This is the last gear of a small wheel drive. It turns a steel shaft at up to 70 rpm, both ways, with 1.05 N m in service and 1.6 N m at the peak. It has to run quietly with little grease.

Take heights from the lower end of the shaft's seat. The seat is 10 mm in diameter with two flats 8.4 mm apart, and runs up to a bearing at 11.5 mm. The pinion has 12 teeth of module 1, 20°, with a profile shift of +0.35. Its axis is 30 mm away and its teeth stand from 2 to 10 mm. Above 10 mm another gear on that axis, 27.2 mm across, overhangs ours. The ratio is 4. The case leaves a radius of 26.2 mm. The gear slides on along the shaft by hand. Quantity: 100,000 a year.

A ratio of 4 gives 48 teeth. The centre distance of 30 mm is the standard one, so the pinion's shift of +0.35 is matched by −0.35 here. At 1.6 N m the teeth carry 1.6 / 0.024 = 67 N, spread over a face of 7 mm, which lies wholly within the pinion's. Under reversing loads nylon cracks from a sharp corner, so their roots have a radius of 0.25 mm. That just fits within the clearance at the pinion's tips, which is also 0.25 mm.

Nylon (PA6) runs quietly on little grease and is tough under reversing loads. It is injection moulded, so the teeth come finished from the tool.

To shrink evenly, the gear is not solid. A 2 mm web joins hub and rim, with six ribs of 1.4 mm on each side. The hub is 13.8 mm across and fills the seat's length up to 0.2 mm below the bearing, so the gear stays put and clears the one above it. The bore copies the shaft's flats. Two core pins meet at the web, so the bore fits closest there and opens slightly toward both ends, which lets it slide on.

The model, in CadQuery:

```python
"""Output gear. The lower end of the shaft's seat lies at z = 28.5."""

import math
import cadquery as cq

DRAFT = 1
SPUR_M = 1
GEAR_Z = 48
SHIFT = 0.35
BACKLASH = 0.2
ROOT_R = 0.25  # nylon would crack from sharp roots; the pinion's tips clear this
GEAR_Z0 = 30.8
GEAR_W = 7
BEARINGS = (22, 40)
COLLAR_D = 10
GEAR_SEAT = 28.5
GEAR_FLATS = 8.4


def lean(height, angle=DRAFT):
    return abs(height) * math.tan(math.radians(angle))


def polar(r, angle):
    return r * math.cos(math.radians(angle)), r * math.sin(math.radians(angle))


def socket(d, flats, z0, low, high, play=0.04):
    """A hole for a shaft with two flats: it fits at z0 and opens by the least draft toward both ends."""
    levels = [(z, play / 2 + lean(z - z0, 0.6)) for z in (low, z0, high)]
    bore = (
        cq.Workplane("XZ")
        .polyline([(0, low)] + [(d / 2 + wider, z) for z, wider in levels] + [(0, high)])
        .close()
        .revolve(360, (0, 0), (0, 1))
    )
    right = [(flats / 2 + wider, z) for z, wider in levels]
    left = [(-y, z) for y, z in reversed(right)]
    between_flats = cq.Workplane("YZ").polyline(right + left).close().extrude(d, both=True)
    return bore.intersect(between_flats)


def spur_gear(module, teeth, width, shift=0, thin=BACKLASH / 2):
    """Involute teeth of 20 degrees, the first on +x."""
    pitch, angle = module * teeth / 2, math.radians(20)
    base, root, tip = pitch * math.cos(angle), pitch + module * (shift - 1.25), pitch + module * (shift + 1)

    def roll(r):
        a = math.acos(base / r)
        return math.tan(a) - a

    def half(r):
        thickness = module * (math.pi / 2 + 2 * shift * math.tan(angle)) - thin
        return math.degrees(thickness / (2 * pitch) + roll(pitch) - roll(max(r, base)))

    foot = max(root + 1.2 * ROOT_R, base)  # the flank is straight below this, with room for the root's radius
    middle = (foot + tip) / 2 - 0.1 * module
    tooth = (
        cq.Workplane("XY")
        .moveTo(*polar(root - 0.3, -half(root)))
        .lineTo(*polar(foot, -half(foot)))
        .threePointArc(polar(middle, -half(middle)), polar(tip, -half(tip)))
        .lineTo(*polar(tip, half(tip)))
        .threePointArc(polar(middle, half(middle)), polar(foot, half(foot)))
        .lineTo(*polar(root - 0.3, half(root)))
        .close()
        .extrude(width)
        .val()
    )
    row = cq.Workplane("XY").polarArray(0, 0, 360, teeth).eachpoint(lambda loc: tooth.moved(loc))
    return (
        cq.Workplane("XY")
        .circle(root)
        .extrude(width)
        .union(row)
        .edges("|Z")
        .filter(lambda e: abs(math.hypot(e.Center().x, e.Center().y) - root) < 0.01)
        .fillet(ROOT_R)
    )


middle, rim = GEAR_Z0 + GEAR_W / 2, SPUR_M * GEAR_Z / 2 - 3.8
gear = spur_gear(SPUR_M, GEAR_Z, GEAR_W, -SHIFT).translate((0, 0, GEAR_Z0))

# pockets on both sides of the web, with ribs across them
for side in (1, -1):
    gear = gear.cut(cq.Workplane("XY", origin=(0, 0, middle + side)).circle(rim).extrude(side * GEAR_W))
rib = cq.Workplane("XY", origin=(0, 0, middle)).box(2 * rim + 2, 1.4, GEAR_W)
for angle in (0, 120, 240):
    gear = gear.union(rib.rotate((0, 0, 0), (0, 0, 1), angle))

# collar, drafted away from the web
collar_r, top = (COLLAR_D + 3.8) / 2, BEARINGS[1] - 0.2
collar = (
    cq.Workplane("XZ")
    .polyline([
        (0, GEAR_SEAT),
        (collar_r - lean(middle - 1 - GEAR_SEAT), GEAR_SEAT),
        (collar_r, middle - 1),
        (collar_r, middle + 1),
        (collar_r - lean(top - middle - 1), top),
        (0, top),
    ])
    .close()
    .revolve(360, (0, 0), (0, 1))
)
gear = gear.union(collar).cut(socket(COLLAR_D, GEAR_FLATS, middle, GEAR_SEAT, BEARINGS[1]))

mouth = gear.faces("<Z").val().innerWires()[0].Edges()
result = gear.newObject(mouth).chamfer(0.3)
```
